A mecanum wheel carries 15 slanted rollers between two equal side plates, one turned over against the other. Design the plate for the right-handed wheels.

Datum: the wheel's axis and middle plane.
- Hub: seat 32 mm from the middle plane, with a 49.8 mm pilot 4 mm high, six M5 threads on a 66 mm circle and, midway between two of them, two opposite 4 mm dowels.
- Rollers: 25 mm across, spaced by 24 degrees, middles on a 178 mm circle, axes at 45 degrees to the wheel's axis. Each turns on a sleeve 66 mm long, clamped between the plates by an M5 bolt.
- The wheel rolls on a 203 mm circle; the plate must stay clear of the floor.
- Outside, at most 36 mm from the middle plane, screw heads apart.
- One roller may carry 430 N, with 223 N along its axis.
- Dry floors, no rust marks. 40 a year.

Each bolt needs a face square to its roller, 33 mm from the roller's middle. Machining 15 slanted faces would be slow, so I cut a star by laser from 3 mm sheet and bend every point inward by 45 degrees. Stainless 304 needs no coating after bending, and is nearly three times as stiff as aluminium, so the ears hold the sleeves firmly.

An ear is 23 mm wide at its root, and its bolt sits 14.5 mm from the start of the bend, measured along the ear. If one ear takes the whole 223 N, the stress at its root is 223 x 14.5/34.5 = 94 MPa, against a proof stress of 210. The corner beside the bend raises this locally, so I end each root in a round relief 9 mm wide. That relief leaves the flat arm behind it only 14.1 mm wide, and this is the weakest place: the thrust bends it on a lever of 19.7 mm, so the whole 223 N on one ear would give 223 x 19.7/21.2 = 207 MPa, with twist on top, which leaves no margin. But the bolt clamps the sleeve to two equally stiff ears, so each takes half the thrust: 104 MPa in bending, about 120 with the twist. The wheel load comes on top. Half of the 430 N presses on each ear toward the wheel's axis, 9.1 mm inside the plate's mid-thickness. On the ear that the thrust pushes inward, this bends the arm the same way, on a lever of 7.6 mm: 215 x 7.6/21.2 = 77 MPa. Bending in the arm's own plane and direct pressure add 37, so the sum is 104 + 77 + 37 = 218 MPa, over the proof stress, and it grows as the floor's contact nears the roller's end. The 3 mm sheet drawn here is therefore too thin and must become 4 mm, with the extra on the outside, where the 36 mm just allow it. The same sum then gives about 131 MPa. The whole 430 N on one ear would bring it to the proof stress, but near a roller's end the next roller already shares the load. Each bolt must then reach 2 mm further, and the ears' tips come to 98.7 mm from the axis, still clear of the floor. The bend's inside radius is 4 mm.

The ears' tips stay within 98.5 mm of the axis, 3 mm inside the rolling circle.

The 50 mm hole centres the plate. Two 4.1 mm dowel holes set its angle to the other plate, because a small twist would change the gap for all 15 sleeves. The six screws get 5.5 mm holes.

The model, in CadQuery:

```python
"""Right hand plate. z = 0 is its inner face, 32 mm from the wheel's middle plane, and z points outward."""

import math
import cadquery as cq

M5_CLEAR = 5.5
DOWEL_CLEAR = 4.1
WHEEL_R = 101.5
WHEEL_W = 70
ROLLERS = 15
ROLLER_ANGLE = 45
ROLLER_D = 25
ROLLER_CIRCLE = WHEEL_R - ROLLER_D / 2
SLEEVE_L = 66
PLATE_T, PLATE_BEND_R = 3, 4
PLATE_IN = WHEEL_W / 2 - PLATE_T  # from the wheel's middle to a plate
EAR_ROOT, EAR_TIP, EAR_R, EAR_RELIEF = 73, 96, 6, 9  # the bent ears that carry the rollers; a wide, round relief spares their roots
HUB_PILOT = 50
HUB_PCD = 66
HUB_SCREWS = 6


def on_circle(diameter, count, start=0):
    return [turned((diameter / 2, 0), start + 360 * k / count) for k in range(count)]


def turned(point, degrees):
    c, s = math.cos(math.radians(degrees)), math.sin(math.radians(degrees))
    return (point[0] * c - point[1] * s, point[0] * s + point[1] * c)


COS, SIN = math.cos(math.radians(ROLLER_ANGLE)), math.sin(math.radians(ROLLER_ANGLE))
BEND_SETBACK = PLATE_BEND_R * math.tan(math.radians(ROLLER_ANGLE / 2))
EAR_BEND = (SLEEVE_L / 2 - PLATE_IN * COS) / SIN - BEND_SETBACK  # from the roller's middle to the start of the bend
EAR_REACH = (PLATE_IN - SLEEVE_L / 2 * COS) / SIN - BEND_SETBACK  # from the end of the bend to the roller's bolt
HUB_DOWELS = on_circle(HUB_PCD, 2, 90)  # they clock the two plates to each other, and so set the gap between the ears


def wheel_star():
    """The flat middle of a wheel plate: a saw tooth for each ear, with a relief at the root of its bend."""
    back, relief, foot = EAR_ROOT - EAR_RELIEF, EAR_BEND + 1, EAR_BEND + 4
    relief_floor = (EAR_ROOT - EAR_RELIEF / 2, relief - EAR_RELIEF / 2)
    flat = cq.Workplane("XY").moveTo(*turned((back, foot), -360 / ROLLERS))
    for k in range(ROLLERS):
        a = 360 * k / ROLLERS
        for p in [(EAR_TIP, EAR_BEND - 3), (EAR_TIP, EAR_BEND), (EAR_ROOT, EAR_BEND), (EAR_ROOT, relief)]:
            flat = flat.lineTo(*turned(p, a))
        flat = flat.threePointArc(turned(relief_floor, a), turned((back, relief), a)).lineTo(*turned((back, foot), a))
    return (
        flat.close()
        .pushPoints([(0, 0)])
        .circle(HUB_PILOT / 2)
        .pushPoints(on_circle(HUB_PCD, HUB_SCREWS))
        .circle(M5_CLEAR / 2)
        .pushPoints(HUB_DOWELS)
        .circle(DOWEL_CLEAR / 2)
        .extrude(PLATE_T)
    )


def ear_flat():
    """An ear beyond its bend, which lies along y = 0."""
    left, right = (ROLLER_CIRCLE + EAR_R * math.cos(math.radians(150)), EAR_REACH + EAR_R / 2), (ROLLER_CIRCLE + EAR_R, EAR_REACH)
    plane = cq.Plane((0, EAR_BEND + PLATE_BEND_R * SIN, PLATE_BEND_R * (COS - 1)), (1, 0, 0), (0, SIN, COS))
    return (
        cq.Workplane(plane)
        .moveTo(*left)
        .lineTo(EAR_ROOT, 0)
        .lineTo(EAR_TIP, 0)
        .lineTo(*right)
        .threePointArc((ROLLER_CIRCLE, EAR_REACH + EAR_R), left)
        .close()
        .pushPoints([(ROLLER_CIRCLE, EAR_REACH)])
        .circle(M5_CLEAR / 2)
        .extrude(PLATE_T)
    )


ear = (
    cq.Workplane("XZ", origin=(0, EAR_BEND, 0))
    .center((EAR_ROOT + EAR_TIP) / 2, PLATE_T / 2)
    .rect(EAR_TIP - EAR_ROOT, PLATE_T)
    .revolve(ROLLER_ANGLE, (0, -PLATE_BEND_R - PLATE_T / 2), (-1, -PLATE_BEND_R - PLATE_T / 2))
    .union(ear_flat())
)
plate = wheel_star()
for k in range(ROLLERS):
    plate = plate.union(ear.rotate((0, 0, 0), (0, 0, 1), 360 * k / ROLLERS))

result = plate
```
